- Job: closes the rear of the electronics box under a drone's body, and carries two antennas and a receiver.
- Datum: on the belly plate, under the middle of the wall's inner face.
- Height: 70 mm between the floor plate above and the belly plate below.
- Corner posts: their faces turn forward by 42° and meet the inner plane 109 mm to each side. M3 threads lie 11 mm along each face, 11.2 and 60.2 mm up. A boss for the drone's leg stands on each face from 18 mm along it.
- Two plastic posts tie the wall to the belly plate; they take screws of 2.9 mm at 100 mm to each side, 16 and 61 mm up.
- Antennas: threaded necks of 6.35 mm, 73 mm to each side and 16 mm up, 22 g each.
- Receiver inside: two M3 threads, 17 mm to each side and 40 mm up, 20 g.
- Rain, dust and transport knocks; the wall must come off for service.
- 100 a year.

The wall is a light cover with small things hung on it, and its ends have to follow the slanted corner posts. Sheet metal does this in one piece: 5052, 1 mm thick, laser-cut and anodised. This alloy takes the 2 mm inside bend radius.

A wing at each end is bent by 42° and lies flat on the post. It is about 18 mm long, enough to leave an edge of 6.5 mm beyond the screws, and ends 0.5 mm short of the leg's boss. A wing 0.5 mm longer would touch the boss, and the holes' play could not take up a bend that errs that way. The screws go in from outside, so that the wall can come off without opening the box elsewhere. For this it is 69.6 mm high, with 0.2 mm of play at its upper and its lower edge: at the gap's full 70 mm it could jam between the plates. The holes' heights count from the belly plate, 0.2 mm below the wall's lower edge.

Holes for M3 and the 2.9 mm screws are all 3.4 mm, which allows for the bends' tolerance. The antennas' holes are 6.5 mm, only 0.15 mm over their necks, so the antennas sit straight and their nuts clamp on a full ring of sheet. Between the wings the wall stays flat, and the plastic posts support it near both ends.

The model, in CadQuery:

```python
"""Rear wall, lying on its outer face: x runs along it, y up from the belly plate, z inward. The brief's datum, on the inner face, is at z = 1."""

import math
import cadquery as cq

HUB_LOW = 666
M3_CLEAR = 3.4
LEG_ANGLE = 48


def polar(radius, angle):
    return (radius * math.cos(math.radians(angle)), radius * math.sin(math.radians(angle)))


FLOOR_T = 1.2
BOX_H = 70
EDGE_PLAY = 0.2  # between the wall and the plate above it, and the one below
FLOOR_Z = HUB_LOW - FLOOR_T
BOX_LOW = FLOOR_Z - BOX_H
SOCKET_FACE = 203
WING_SCREW_T = 25
WING_SCREW_Z = (606, 655)
BOX_Y, WALL_T, WALL_BEND, WING_END = 176, 1, 2, 18.5  # a wing ends so far from the post's middle, 0.5 short of the leg's boss
WALL_POST_X = 100
WALL_POST_UP = (16, 61)
AERIAL_X, AERIAL_UP, SMA_D = 73, 16, 6.35
REAR_SCREWS = [(-17, 40), (17, 40)]


def wall_sizes():
    """Half the length between the corners, the wings' angle, and from a corner to the wing's screws and to its end."""
    c, s = polar(1, LEG_ANGLE)
    half = (SOCKET_FACE + WALL_T - BOX_Y * s) / c
    across = BOX_Y * c - half * s
    return half, 90 - LEG_ANGLE, across - WING_SCREW_T, across - WING_END


half, angle, screw, wing = wall_sizes()
out, up = polar(wing, angle)
c, s = polar(1, angle)
inner_half = half - WALL_T * math.tan(math.radians(angle / 2))
inner_out, inner_up = half + out - WALL_T * s, up + WALL_T * c

sheet = (
    cq.Workplane("XZ", origin=(0, EDGE_PLAY, 0))
    .polyline([
        (-half - out, up), (-half, 0), (half, 0), (half + out, up),
        (inner_out, inner_up), (inner_half, WALL_T), (-inner_half, WALL_T), (-inner_out, inner_up),
    ])
    .close()
    .extrude(2 * EDGE_PLAY - BOX_H)
)
sheet = sheet.edges("|Y").edges("<<Z[-2]").fillet(WALL_BEND)
sheet = sheet.edges("|Y").edges("<Z").fillet(WALL_BEND + WALL_T)

posts = [(side * WALL_POST_X, y) for side in (1, -1) for y in WALL_POST_UP]
sheet = sheet.cut(cq.Workplane("XY").pushPoints(posts + REAR_SCREWS).circle(M3_CLEAR / 2).extrude(WALL_T))
sheet = sheet.cut(
    cq.Workplane("XY")
    .pushPoints([(-AERIAL_X, AERIAL_UP), (AERIAL_X, AERIAL_UP)])
    .circle((SMA_D + 0.15) / 2)
    .extrude(WALL_T)
)

for way in (1, -1):
    wing_face = cq.Plane(origin=(way * half, 0, 0), xDir=(c, 0, way * s), normal=(-way * s, 0, c))
    sheet = sheet.cut(
        cq.Workplane(wing_face)
        .pushPoints([(way * screw, z - BOX_LOW) for z in WING_SCREW_Z])
        .circle(M3_CLEAR / 2)
        .extrude(2 * WALL_T, both=True)
    )

result = sheet
```
